Two of these plates, 10 mm apart, hold the eight arms of a camera drone; we need 200 a year. Measured from the craft's centre, the 10 mm square arms start at 54 mm radius, every 45 degrees from straight ahead, with M3 bolts beside them at 62 and 88 mm, 8.5 mm off each arm's middle. M3 fixings are also needed for circuit boards on a 45 mm square, for cover posts at 63 mm radius (67.5 and 112.5 degrees to either side of ahead), and for gimbal posts 73 mm fore and aft by 50 mm aside. Three motor leads with a 12 × 5.4 mm plug rise just inside each arm's root. Battery plugs of 16 × 8.2 mm pass at 78 mm radius, 22.5 degrees either side of front and back. The cover's skirt has a 99 mm inside radius. A hard landing puts 28 N m into an arm's root.

The 28 N m reaches the plates as a couple between the arm's end at 54 mm and the plate's rim, about 640 N each way over 43 mm. I make the plate 195 mm across, which supports the arm as far out as the skirt allows and backs the skirt against a knock. It is 2 mm 6061-T6 sheet, laser-cut, tumbled and anodised: a flat profile with many holes needs no tooling at 200 a year.

Upper and lower plate share one drawing, so every hole is in both. Each arm gets a 15 × 10 mm window inside its root, which passes the motor plug. Between the arms there are 16 mm windows for wiring, and four of them grow to 22 mm: a grommet there leaves 18 mm clear, and the battery plug measures about 17 mm over its rounded corners. A 34 mm bore and a ring of 10 mm holes take out weight.

CAD program (CadQuery, mm):

```python
"""Hub plate."""

import math
import cadquery as cq

ARMS = range(1, 9)  # numbered clockwise from above
ARM_STEP = 45
SHEET = 2
M3_HOLE = 3.4
ARM_BOLTS, ARM_BOLT_Y = (62, 88), 8.5  # they pass beside the tube, so that its bore is free for the leads
HUB_D, HUB_BORE = 195, 34  # the plates back the dome's skirt against a knock
WINDOWS = ((47, 10), (78, 16))  # radius and diameter, between the arms
WIDE_WINDOW, WIDE_ANGLES = 22, (22.5, -22.5, 157.5, -157.5)  # an XT60 plug passes their grommets
LEAD_WINDOW_R, LEAD_WINDOW = 45.5, (15, 10)
STACK = 45  # the square of the boards' holes
POST_R = 63
POST_ANGLES = (67.5, 112.5, 247.5, 292.5)
DAMPER_X, DAMPER_Y = 73, 50
SIDES = (1, -1)


def polar(radius, angle):
    return radius * math.cos(math.radians(angle)), radius * math.sin(math.radians(angle))


def corners(x, y):
    return [(a * x, b * y) for a in SIDES for b in SIDES]


POSTS = [polar(POST_R, angle) for angle in POST_ANGLES]
STACK_HOLES = corners(STACK / 2, STACK / 2)
DAMPERS = corners(DAMPER_X, DAMPER_Y)
ARM_BOLT_HOLES = [(r, side * ARM_BOLT_Y) for r in ARM_BOLTS for side in SIDES]

plate = cq.Workplane("XY").circle(HUB_D / 2).circle(HUB_BORE / 2).extrude(SHEET)
for radius, d in WINDOWS:
    plate = plate.polarArray(radius, ARM_STEP / 2, 360, len(ARMS)).circle(d / 2).cutBlind(SHEET)
plate = (
    plate.pushPoints([polar(WINDOWS[1][0], angle) for angle in WIDE_ANGLES])
    .circle(WIDE_WINDOW / 2)
    .cutBlind(SHEET)
)

lead_windows = (
    cq.Workplane("XY")
    .polarArray(LEAD_WINDOW_R, 0, 360, len(ARMS))
    .rect(*LEAD_WINDOW)
    .extrude(SHEET)
    .edges("|Z")
    .fillet(1.5)
)
plate = plate.cut(lead_windows)

for x, y in ARM_BOLT_HOLES:
    plate = (
        plate.polarArray(math.hypot(x, y), math.degrees(math.atan2(y, x)), 360, len(ARMS))
        .circle(M3_HOLE / 2)
        .cutBlind(SHEET)
    )
plate = plate.pushPoints(STACK_HOLES + POSTS + DAMPERS).circle(M3_HOLE / 2).cutBlind(SHEET)

result = plate
```
